Staff watch prints through this door and open it to take them out. It closes flush in an opening 487 x 470 mm with 21.5 mm corners, cut in a 4 mm clear wall.

From the middle of the opening, x right and z up:
- The hinge pins stand at x = -242.75. Their leaves bolt to the door with M5 at x = -227.75, heights -189.5, -159.5, 146.5 and 176.5.
- A cam lock with a 19 mm barrel sits at (227, -5.5).
- Magnets behind the wall pull on steel discs, 14 mm across, at (230, -189.5) and (230, 217.5). The discs must lie level with the door's inner face.
- The safety switch's magnet takes M4 screws at (193, -214.25) and (215, -214.25).

It must swing without rubbing in a chamber 40 K above the room. The hinges are small, so keep it under 1.5 kg. 150 a year.

A flat clear sheet is all that the job needs, so the door is laser-cut from 4 mm acrylic, the same thickness as the wall. Both faces then lie flush. At 0.484 x 0.467 x 0.004 m and 1,190 kg/m³ it weighs about 1.1 kg.

It measures 484 x 467 mm with 20 mm corners, which leaves 1.5 mm of gap all round. Warmed by 40 K, acrylic grows about 70e-6 x 484 x 40 = 1.4 mm in width. Since the wall warms and grows with it, the gap stays open.

The steel discs are glued into 14.2 mm through holes, level with the inner face, so the magnets meet steel directly. The lock's hole is 19.2 mm. The M5 and M4 screws have 5.5 and 4.5 mm holes.

Lock and discs sit close to the free edge, with only about 5 mm of acrylic outside them, and 4 mm at the upper disc, where the corner is rounded. That is the spot to watch if the door is slammed.

The part in FreeCAD (millimetres):

```python
"""Door, seen from outside. x counts from the middle of the opening, and y is the height above the underside of the printer's base, so the middle of the opening lies at y = 442.5. z = 0 is the inner face."""

import FreeCAD as App
import Part
from FreeCAD import Vector

CLEAR = {3: 3.4, 4: 4.5, 5: 5.5, 6: 6.6}
PANE = 4
DOOR_WIDE, DOOR_LOW, DOOR_HIGH, DOOR_RADIUS, DOOR_GAP = 484, 209, 676, 20, 1.5
HINGE_X, HINGES_Z = -(DOOR_WIDE + DOOR_GAP) / 2, (268, 604)
HINGE_HOLE = 15
LOCK_AT = (227, 437)
LOCK_HOLE = 19
CATCHES_Z = (253, 660)
CATCH_X = 230
CATCH_DISC = 14
SWITCH_X = 204
SWITCH_SCREW_AT = (11, 18)
SWITCH_GAP = 4
SWITCH_Z = DOOR_LOW - DOOR_GAP / 2
SIDES = (-1, 1)


def punch(part, d, points):
    """Round holes through the part at hand."""
    return part.cut([Part.makeCylinder(d / 2, PANE + 2, Vector(x, y, -1)) for x, y in points])


def hinge_screws(side):
    return [(HINGE_X + side * HINGE_HOLE, z + i * HINGE_HOLE) for z in HINGES_Z for i in SIDES]


def switch_screws(side):
    return [(SWITCH_X + i * SWITCH_SCREW_AT[0], SWITCH_Z + side * (SWITCH_GAP / 2 + SWITCH_SCREW_AT[1])) for i in SIDES]


def make_door():
    part = Part.makeBox(DOOR_WIDE, DOOR_HIGH - DOOR_LOW, PANE, Vector(-DOOR_WIDE / 2, DOOR_LOW, 0))
    corners = [e for e in part.Edges if abs(e.Length - PANE) < 1e-6]
    part = part.makeFillet(DOOR_RADIUS, corners)
    part = punch(part, CLEAR[5], hinge_screws(1))
    part = punch(part, CLEAR[4], switch_screws(1))
    part = punch(part, LOCK_HOLE + 0.2, [LOCK_AT])
    part = punch(part, CATCH_DISC + 0.2, [(CATCH_X, z) for z in CATCHES_Z])
    return part


result = make_door()
Part.show(result)
```
